Two hydraulic cylinders raise a scissor lift by pushing on a cross beam. Each rod end is pinned between two of these lugs.

Origin: the 40 mm pin. x runs along the scissor arm, y across it.
- The beam is a 160 x 80 x 10 mm tube. It fills x = 25 to 185 and y = 56 to 136, with 15 mm corner radii.
- The rod eye is 40 mm wide. From 75 mm behind the pin the rod is round, 50 mm in diameter, and wider than the 42 mm gap between the lugs.
- The rod comes from the -x, +y side, at 25° to the arm with the lift down and 80° with it up.
- Each lug takes up to 40 kN along the rod, away from it, 100,000 times.
- All four eyes must line up after welding.
- 240 a year.

With the lift down, the force passes 131 mm from the beam's middle, so each lug twists the beam with up to 5.2 kN m. Welded to one face, it would bend that thin wall. I let the lug go right round the beam and weld it to all four walls, which makes the tube work as a closed section.

It is a 20 mm plate of S355, laser-cut. The opening is 2.6 mm larger than the beam each way, and the lug lies against two faces. The rod presses it on the one at x = 25, but pulls it off the one at y = 56 with up to 39 kN, which the welds carry. A hot-finished tube may be 1% oversize, which is 1.6 mm on the 160 mm side, and with only 1 mm of play the lug wouldn't slide on. With 2.6 mm, 1 mm is left even then. All four edges of the opening are bevelled after cutting and welded through, which also fills the gap at the far side, up to 4.2 mm on a tube 1% undersize. Some 17 to 20 mm of plate surrounds the opening. Toward the pin the plate deepens into an eye of 45 mm radius. The pressure there is 40,000 / (40 x 20) = 50 MPa.

On the rod's side the edge is cut back to x = 5, which clears the round rod with the lift up. The eye is cut small and drilled to 40 mm in line with the other three after welding.

CAD program (FreeCAD, mm):

```python
"""Upper lug. About its pin. It is threaded on the upper beam, lies against its faces at x = 25 and y = 56, and is welded to all four walls."""

import math
import FreeCAD as App
import Part
from FreeCAD import Vector

OFFSET = 36  # the scissor arm's end pins lie this far to either side of the arm's centre line
RAM_PIN_D = 40
UPPER_BEAM, UPPER_BEAM_AT = (160, 80, 10), (1230, OFFSET)  # on the arms' neutral axis, where its welds are least strained
RAM_HEAD = (1125, -60)
RAM_LUG_T = 20
UPPER_LUG_R = 45
LUG_SHOULDER = (90, -20)  # where an upper lug's back bends, from its pin
LUG_STRAP, LUG_PLAY = 20, 2.6  # an upper lug goes right round its beam, with play for a tube 1% oversize


def tangent(point, centre, radius, hand):
    """Where a line from the point touches the circle; hand 1 keeps the circle on its left."""
    away = point - centre
    angle = math.atan2(away.y, away.x) + hand * math.acos(radius / away.Length)
    return centre + Vector(math.cos(angle), math.sin(angle), 0) * radius


face = UPPER_BEAM_AT[0] - UPPER_BEAM[0] / 2 - RAM_HEAD[0]
top = UPPER_BEAM_AT[1] - UPPER_BEAM[1] / 2 - RAM_HEAD[1]
back, under = face + UPPER_BEAM[0] + LUG_STRAP, top + UPPER_BEAM[1] + LUG_STRAP
shoulder = Vector(*LUG_SHOULDER, 0)
heel, knee = Vector(face - LUG_STRAP, under, 0), Vector(face - LUG_STRAP, top, 0)  # the knee leaves room for the rod

start = tangent(shoulder, Vector(0, 0, 0), UPPER_LUG_R, -1)
end = tangent(knee, Vector(0, 0, 0), UPPER_LUG_R, 1)
sides = Part.makePolygon([start, shoulder, Vector(back, top - LUG_STRAP, 0), Vector(back, under, 0), heel, knee, end])
nose = Part.Arc(end, Vector(-UPPER_LUG_R, 0, 0), start).toShape()
outline = Part.Wire(sides.Edges + [nose])
lug = Part.Face(outline).extrude(Vector(0, 0, RAM_LUG_T))

corners = [
    e for e in lug.Edges
    if abs(e.CenterOfMass.z - RAM_LUG_T / 2) < 0.01
    and (e.CenterOfMass.x > back - 1 or e.CenterOfMass.y > top - 1)
]
lug = lug.makeFillet(LUG_STRAP, corners)

pin = Part.makeCylinder(RAM_PIN_D / 2, RAM_LUG_T)

# all four edges are bevelled after cutting, for the weld
window = Part.makeBox(UPPER_BEAM[0] + LUG_PLAY, UPPER_BEAM[1] + LUG_PLAY, RAM_LUG_T, Vector(face, top, 0))
window = window.makeFillet(UPPER_BEAM[2], [e for e in window.Edges if abs(e.CenterOfMass.z - RAM_LUG_T / 2) < 0.01])

result = lug.cut(pin).cut(window)
Part.show(result)
```
